- Tool plate of a guided air cylinder. Datum: centre of its underside, x across the three rods.
- Two guide rods, 24.90 mm, at x ±55, must be located sideways. Each is held by an M12 x 25 low-head bolt, with a head of 18 x 7 mm.
- The piston rod, 19.92 mm, is at the centre, held by an M10 x 20 low-head bolt with a head of 16 x 6 mm. It must be free to find its own place before that is tightened.
- Tooling on the upper face: four M10 screws at x ±65, y ±20, and two 5 mm pins at x ±33.
- No bolt head may stand above that face.
- Worst load: 4.9 kN as 50 kg stops, pressed on by the tooling as far out as its screws and met by the piston rod.
- Room: 165 x 75 x 30 mm.

The tooling may press 65 mm out from the centre while the rod pushes back in the middle, so the plate bends. Half the load gives 2.45 kN x 65 mm = 159 N m. Beside the centre counterbore 34 mm of full thickness remains, and 159,000/(34 x 16²/6) = 110 MPa, under half the yield of S235. Aluminium would bend three times as far and tilt the guide rods.

The 16 mm thickness adds up from 7.5 mm to sink the heads, 5.5 mm under them and 3 mm of recess for the guide rods. Those recesses are 25 mm, close round the rods. The centre one is 20.2 mm, with an 11 mm bolt hole, so the piston rod can shift.

I saw the plate from bright flat bar 60 mm wide, so its long edges need no milling. All three recesses are cut in one clamping, because their spacing must match the body's. One pin gets a round hole, the other a short slot. Nickel keeps off rust.

The model, in FreeCAD:

```python
"""Plate. Underside on z = 0."""

import math
import FreeCAD as App
import Part
from FreeCAD import Vector

GUIDE_X = 55
GUIDE_D = 25
EDGE = 0.4  # broken edges
CARBIDE_POINT = 140
M10 = (10, 1.5, 8.5)
MOUNT_X = 33
DOWEL_D, DOWEL_SLOT, DOWEL_DEPTH, DOWEL_DRILL = 5, 6, 8, (4.8, 9)  # hole and slot for ISO 8734 5 mm pins
PLATE_DOWEL_D = DOWEL_D + 0.02
PLATE_W, PLATE_T, PLATE_H = 146, 60, 16
TOOL_X, TOOL_Y = 65, 20  # M10 through
CBORE_D, CBORE_DEPTH = 26, 7.5
GUIDE_RECESS, GUIDE_BOLT_HOLE = 3, 13.5
ROD_RECESS_D, ROD_RECESS, CENTRE_BOLT_HOLE = 20.2, 2, 11
GUIDES = [(-GUIDE_X, 0), (GUIDE_X, 0)]


def drilled(d, depth, point=CARBIDE_POINT):
    """The room of a blind hole with its drill point, down from z = 0."""
    cone = d / 2 / math.tan(math.radians(point / 2))
    bottom = Vector(0, 0, -depth)
    hole = Part.makeCylinder(d / 2, depth, bottom)
    return hole.fuse(Part.makeCone(d / 2, 0, cone, bottom, Vector(0, 0, -1)))


def dowel_seats(d):
    """The room of a reamed hole and a short slot, down from z = 0."""
    r = d / 2
    hole = Part.makeCylinder(r, DOWEL_DEPTH, Vector(0, 0, -DOWEL_DEPTH))
    hole = hole.multiFuse([
        drilled(*DOWEL_DRILL),
        Part.makeCone(r, r + EDGE, EDGE, Vector(0, 0, -EDGE)),
    ])
    x = DOWEL_SLOT / 2 - r
    outline = Part.Wire([
        Part.LineSegment(Vector(-x, -r, 0), Vector(x, -r, 0)).toShape(),
        Part.Arc(Vector(x, -r, 0), Vector(x + r, 0, 0), Vector(x, r, 0)).toShape(),
        Part.LineSegment(Vector(x, r, 0), Vector(-x, r, 0)).toShape(),
        Part.Arc(Vector(-x, r, 0), Vector(-x - r, 0, 0), Vector(-x, -r, 0)).toShape(),
    ])
    outline.translate(Vector(MOUNT_X, 0, -DOWEL_DEPTH))
    slot = Part.Face(outline).extrude(Vector(0, 0, DOWEL_DEPTH))
    return [hole.translated(Vector(-MOUNT_X, 0, 0)), slot]


plate = Part.makeBox(PLATE_W, PLATE_T, PLATE_H, Vector(-PLATE_W / 2, -PLATE_T / 2, 0))
plate = plate.makeChamfer(EDGE, [e for e in plate.Edges if abs(e.CenterOfMass.z - PLATE_H / 2) < 1e-4])

holes = []
for x, y in GUIDES:
    holes.append(Part.makeCylinder(GUIDE_BOLT_HOLE / 2, PLATE_H + 2, Vector(x, y, -1)))
holes.append(Part.makeCylinder(CENTRE_BOLT_HOLE / 2, PLATE_H + 2, Vector(0, 0, -1)))
for x, y in GUIDES + [(0, 0)]:
    holes.append(Part.makeCylinder(CBORE_D / 2, CBORE_DEPTH + 1, Vector(x, y, PLATE_H - CBORE_DEPTH)))
for x in (-TOOL_X, TOOL_X):
    for y in (-TOOL_Y, TOOL_Y):
        holes.append(Part.makeCylinder(M10[0] / 2, PLATE_H + 2, Vector(x, y, -1)))
# recesses that locate the guide rods, and a looser one for the piston rod
for x, y in GUIDES:
    holes.append(Part.makeCylinder(GUIDE_D / 2, GUIDE_RECESS + 1, Vector(x, y, -1)))
holes.append(Part.makeCylinder(ROD_RECESS_D / 2, ROD_RECESS + 1, Vector(0, 0, -1)))
for hole in holes:
    plate = plate.cut(hole)
plate = plate.removeSplitter()

levels = [e for e in plate.Edges if min(abs(e.CenterOfMass.z), abs(e.CenterOfMass.z - PLATE_H)) < 1e-4]
plate = plate.makeChamfer(EDGE, levels)
for seat in dowel_seats(PLATE_DOWEL_D):
    plate = plate.cut(seat.translated(Vector(0, 0, PLATE_H)))

result = plate.removeSplitter()
Part.show(result)
```
